Two lamps light the pipe above the crawler's camera, and this housing holds them: 200 a year, dry at 10 m depth. Datum: the top front edge of the shelf it stands on, on the centreline; x forward, z up.

The shelf has a wiring well, x -28 to -14 and y ±20, with 6.5 mm corners, which the housing must seal. The only thread is an M4 at x -7, reached from above. A wall stands behind at x -34.

Lamp modules are 28.8 mm across, 16 long and 8 W each, about 5 W of it heat. They face forward at y ±23, z 23, wired from behind. Their 36 x 3 mm glasses bear on 32 x 2 O-rings at x 9. A front bezel, 98 x 46 with round ends, rests at x 9 on M2.5 screws at y ±44, z 23. Its 2.5 mm skirt reaches back to x 1. Air may be at 50 °C.

Ten watts of heat have to leave through the walls, so the housing is solid aluminium, 6061-T6, milled, with each lamp bedded in its own bore. The outside is some 0.015 m². In still air at 10 W/m²K that means nearly 70 K of rise if the shelf takes nothing, so I keep the underside in contact with the shelf and want a hot test. Ten shallow flutes at the rear add only a few percent of surface.

The body repeats the bezel's 98 x 46 outline and steps in by 2.6 mm ahead of x 0.8 to go inside the skirt. Lamp bores are 29 mm and 17 deep; a 22 mm bore behind gives room for wires, which come up through two 6 mm holes from the well.

One M4 screw passes down between the lamps, its head sunk 4.5 mm. It pulls the underside onto an O-ring whose groove runs 1.5 mm outside the well.

The part in FreeCAD (millimetres):

```python
"""Lamp pod. The origin is at its mid-height, 23 mm above the brief's datum; x and y are the same."""

import FreeCAD as App
import Part
from FreeCAD import Vector
from math import radians, tan

X = Vector(1, 0, 0)
Z = Vector(0, 0, 1)
BACK = Vector(-1, 0, 0)
DOWN = Vector(0, 0, -1)
PITCH = {2: 0.4, 2.5: 0.45, 3: 0.5, 4: 0.7, 5: 0.8, 6: 1, 8: 1.25}
TAP_DRILL = {2: 1.6, 2.5: 2.05, 3: 2.5, 4: 3.3, 5: 4.2, 6: 5, 8: 6.8}
CLEAR = {2: 2.4, 2.5: 2.9, 3: 3.4, 4: 4.5, 5: 5.5, 6: 6.6, 8: 9}
GROOVES = {2: (2.7, 1.5), 1.5: (2, 1.15)}  # O-ring cord: width and depth of its groove
END_PLAY = 0.2
CORD_LAND = 1.5
DECK_R = 6.5
POD_REAR = -34
FIN_R = 3
FIN_DEPTH = 2
WELL_X = -21
WELL_SIZE = (14, 40)
POD_R = 23
POD_W = 98
POD_SEAM = 1
POD_FACE = 9
BEZEL_SKIRT = 2.5
POD_FLUTES, POD_FLUTE_L, POD_SCREW_X, POD_SCREW_SEAT = (-72, -36, 0, 36, 72), 23, -7, 4.5
LAMP_Y, LAMP_D, LAMP_DEPTH, LAMP_BACK, LAMP_WIRE_Y = 23, 29, 17, (22, 35), 16.5
LAMP_RING = 32
LAMP_CORD = 2
BEZEL_SCREW_Y = 44


def tapped(at, along, m, length):
    """A tapped hole: the thread, then the rest of its drill with a 118 degree point."""
    core = TAP_DRILL[m] / 2
    depth = round(length + 1.7 * PITCH[m], 1)
    thread = Part.makeCylinder(m / 2, length, at, along)
    drill = Part.makeCylinder(core, depth, at, along)
    point = Part.makeCone(core, 0, core / tan(radians(118 / 2)), at + along * depth, along)
    return thread.fuse([drill, point])


def ring_groove(at, along, bore, cord):
    mean = bore + cord
    width, depth = GROOVES[cord]
    outer = Part.makeCylinder((mean + width) / 2, depth, at, along)
    return outer.cut(Part.makeCylinder((mean - width) / 2, depth, at, along))


def well_block(by, height):
    """The well's outline, grown and raised from the underside of the pod."""
    x, y = WELL_SIZE[0] + 2 * by, WELL_SIZE[1] + 2 * by
    block = Part.makeBox(x, y, height, Vector(WELL_X - x / 2, -y / 2, -POD_R))
    corners = [e for e in block.Edges if e.BoundBox.ZLength > height / 2]
    return block.makeFillet(DECK_R + by, corners)


def pod_outline(inset=0.0):
    x, y, r = POD_REAR, POD_W / 2 - POD_R, POD_R - inset
    edges = [
        Part.LineSegment(Vector(x, -y, -r), Vector(x, y, -r)),
        Part.Arc(Vector(x, y, -r), Vector(x, y + r, 0), Vector(x, y, r)),
        Part.LineSegment(Vector(x, y, r), Vector(x, -y, r)),
        Part.Arc(Vector(x, -y, r), Vector(x, -y - r, 0), Vector(x, -y, -r)),
    ]
    return Part.Face(Part.Wire([e.toShape() for e in edges]))


body = pod_outline().extrude(X * (POD_SEAM - END_PLAY - POD_REAR))
spigot = pod_outline(BEZEL_SKIRT + 0.1).extrude(X * (POD_FACE - POD_REAR))
pod = body.fuse(spigot).removeSplitter()

cuts = []
for way in (-1, 1):
    # flutes around the rounded end
    end_y = way * (POD_W / 2 - POD_R)
    flute = Part.makeCylinder(FIN_R, POD_FLUTE_L, Vector(POD_REAR, end_y, POD_R + FIN_R - FIN_DEPTH), X)
    for angle in POD_FLUTES:
        cuts.append(flute.rotated(Vector(0, end_y, 0), X, way * (angle - 90)))

    # lamp bores and the O-ring groove around them
    lamp = Vector(POD_FACE, way * LAMP_Y, 0)
    for d, depth in ((LAMP_D, LAMP_DEPTH), LAMP_BACK):
        cuts.append(Part.makeCylinder(d / 2, depth, lamp, BACK))
    cuts.append(ring_groove(lamp, BACK, LAMP_RING, LAMP_CORD))

    # wire ways, which end inside the lamp bores
    cuts.append(Part.makeCylinder(6 / 2, POD_R - 3, Vector(WELL_X, way * LAMP_WIRE_Y, -POD_R), Z))

    # bezel screws
    cuts.append(tapped(Vector(POD_FACE, way * BEZEL_SCREW_Y, 0), BACK, 2.5, 5.7))

# O-ring groove around the well
width, depth = GROOVES[1.5]
cuts.append(well_block(CORD_LAND + width, depth).cut(well_block(CORD_LAND, depth)))

# pod screw
screw = Vector(POD_SCREW_X, 0, POD_R)
cuts.append(Part.makeCylinder(CLEAR[4] / 2, 2 * POD_R + 0.5, screw, DOWN))
cuts.append(Part.makeCylinder(7.5 / 2, POD_SCREW_SEAT, screw, DOWN))

for tool in cuts:
    pod = pod.cut(tool)

result = pod.removeSplitter()
Part.show(result)
```
